It holds a gearmotor beside a robot's axle, which it drives by chain. In mm: x from the gearhead's face towards the wheel, y from the axle towards the motor, z from the tops of two crossbars.

- Gearhead: axis at y 89.9, z 64; pilot 36; four M5 screws on a 60 circle, at 45°.
- The 15 mm shaft's tip needs support by a 15 x 32 x 9 ball bearing at x 37 to 46.
- Sprocket: x 4.5 to 29.5, 50 across the teeth, its 34 mm hub towards the gearhead. It is put in before the motor.
- M8 threads in the crossbars at x 9, y ±52.5.
- Chain adjustment: 6 away from the axle, 1 back. A fixed face at y -84.5 can take thrust.
- Keep clear of the axle (underside z 24), a bearing at x -1, the axle's chain from x 20, and a guard at x 54.
- Chain pull 830 N, 1,660 N at peak, at x 26.9.
- Six a year, in a dry hull.

With supports at the gearhead's face and at x 41.5, the outer one takes 26.9 / 41.5, about two thirds of the pull. Both bores must therefore be in line, so I mill the mount from one piece of 6061: two cheeks, 8 and 11 mm thick, on a common foot.

The gap between them is 27 mm. The 25 mm sprocket drops in from above, then slides 4.5 mm so that its hub enters the 36 mm pilot bore. Four 9 mm holes in the outer cheek let the gearhead's screws and their driver through.

A toe runs under the axle to reach the second crossbar. It is 21 mm high, 3 mm below the axle, and 18 mm wide, 2 mm from the chain. Two slots, 8.4 mm wide with 7 mm of travel, give the adjustment. An M6 thread in the toe's end takes a jack screw, which pushes off the fixed face and so backs up the bolts against the chain's pull.

The part in FreeCAD (millimetres):

```python
"""Motor mount."""

import math
import FreeCAD as App
import Part
from FreeCAD import Vector

WHEELBASE = 403
AXLE_Y = WHEELBASE / 2
CLEAR = {3: 3.4, 4: 4.5, 5: 5.5, 6: 6.6, 8: 9}
SHEET = 2
BLOCK_H = 36.5
BLOCK_BOLTS = 105
HUB_CHAMFER = 0.5
MOTOR_CENTRES, MOTOR_RISE = 94, 17  # from its axle, and degrees above level
MOTOR_DY, MOTOR_DZ = (MOTOR_CENTRES * f(math.radians(MOTOR_RISE)) for f in (math.cos, math.sin))
MOTOR_PILOT = 36
MOTOR_PCD = 60
OUTBOARD = (15, 32, 9)
CHEEKS, CHEEK_HEAD, CHEEK_FLOOR, SCREW_ACCESS = (8, 35, 46), 28, 16, 9  # motor mount: the cheeks' faces from the gearhead
TOE_W, TOE_H, HEEL_H, HEEL_Y, TOE_SLOT = 18, 21, 31, 20, 8.4
MOTOR_TRAVEL = (-1, 6)
JACK_GAP = 10
JACK_H = TOE_H / 2
BODY_L = 600
END_Y = BODY_L / 2
FRAME_T = 12
FRAME_Y = END_Y - SHEET - FRAME_T / 2
X, Y, Z = Vector(1, 0, 0), Vector(0, 1, 0), Vector(0, 0, 1)


def circle_of(d, count, start=0):
    return [(d / 2 * math.cos(a), d / 2 * math.sin(a)) for a in (math.radians(start + 360 * k / count) for k in range(count))]


def outline(points):
    return Part.Face(Part.makePolygon(points + points[:1]))


def slot(x, y, length, width):
    """A slot along Y, with its length between the arcs' centres."""
    h, r = length / 2, width / 2
    a, b = Vector(x + r, y - h, 0), Vector(x + r, y + h, 0)
    c, d = Vector(x - r, y + h, 0), Vector(x - r, y - h, 0)
    curves = [
        Part.LineSegment(a, b),
        Part.Arc(b, Vector(x, y + h + r, 0), c),
        Part.LineSegment(c, d),
        Part.Arc(d, Vector(x, y - h - r, 0), a),
    ]
    return Part.Face(Part.Wire([curve.toShape() for curve in curves]))


MOTOR_H = BLOCK_H + MOTOR_DZ
TOE_END = AXLE_Y + JACK_GAP + FRAME_T / 2 - FRAME_Y
TOE_SLOTS = [s * BLOCK_BOLTS / 2 - sum(MOTOR_TRAVEL) / 2 for s in (-1, 1)]
TOE_SLOT_L = MOTOR_TRAVEL[1] - MOTOR_TRAVEL[0]


def make_motor_mount():
    """Carries the gearhead on one cheek and the shaft's tip in the other. Its toe lies under the axle, and slides on two floor stiffeners to tension the chain."""
    (inner, gap, outer), top, neck = CHEEKS, MOTOR_H + CHEEK_HEAD, MOTOR_DY - CHEEK_HEAD
    fork = [(0, 0), (outer, 0), (outer, top), (gap, top), (gap, CHEEK_FLOOR), (TOE_W, CHEEK_FLOOR), (TOE_W, HEEL_H), (inner, HEEL_H), (inner, top), (0, top)]
    toe = [(TOE_END, 0), (neck, 0), (neck, HEEL_H), (HEEL_Y, HEEL_H), (HEEL_Y, TOE_H), (TOE_END, TOE_H)]
    pilot, seat, c = MOTOR_PILOT / 2, OUTBOARD[1] / 2, HUB_CHAMFER

    mount = outline([Vector(x, neck, z) for x, z in fork]).extrude(Y * (2 * CHEEK_HEAD))
    mount = mount.fuse(outline([Vector(0, y, z) for y, z in toe]).extrude(X * TOE_W)).removeSplitter()

    def on_axis(x):
        return Vector(x, MOTOR_DY, MOTOR_H)

    cuts = [
        Part.makeCylinder(pilot, inner, on_axis(0), X),
        Part.makeCone(pilot + c, pilot, c, on_axis(0), X),
        Part.makeCylinder(seat, outer - gap, on_axis(gap), X),
        Part.makeCone(seat + c, seat, c, on_axis(gap), X),
        Part.makeCone(seat, seat + c, c, on_axis(outer - c), X),
    ]
    for y, z in circle_of(MOTOR_PCD, 4, 45):
        cuts.append(Part.makeCylinder(CLEAR[5] / 2, inner, Vector(0, MOTOR_DY + y, MOTOR_H + z), X))
        cuts.append(Part.makeCylinder(SCREW_ACCESS / 2, outer - gap, Vector(gap, MOTOR_DY + y, MOTOR_H + z), X))
    for y in TOE_SLOTS:
        cuts.append(slot(TOE_W / 2, y, TOE_SLOT_L, TOE_SLOT).extrude(Z * HEEL_H))
    cuts.append(Part.makeCylinder(3, TOE_SLOTS[0] - TOE_END, Vector(TOE_W / 2, TOE_END, JACK_H), Y))  # M6, for the jack screw
    for tool in cuts:
        mount = mount.cut(tool)
    return mount.removeSplitter()


result = make_motor_mount()
Part.show(result)
```
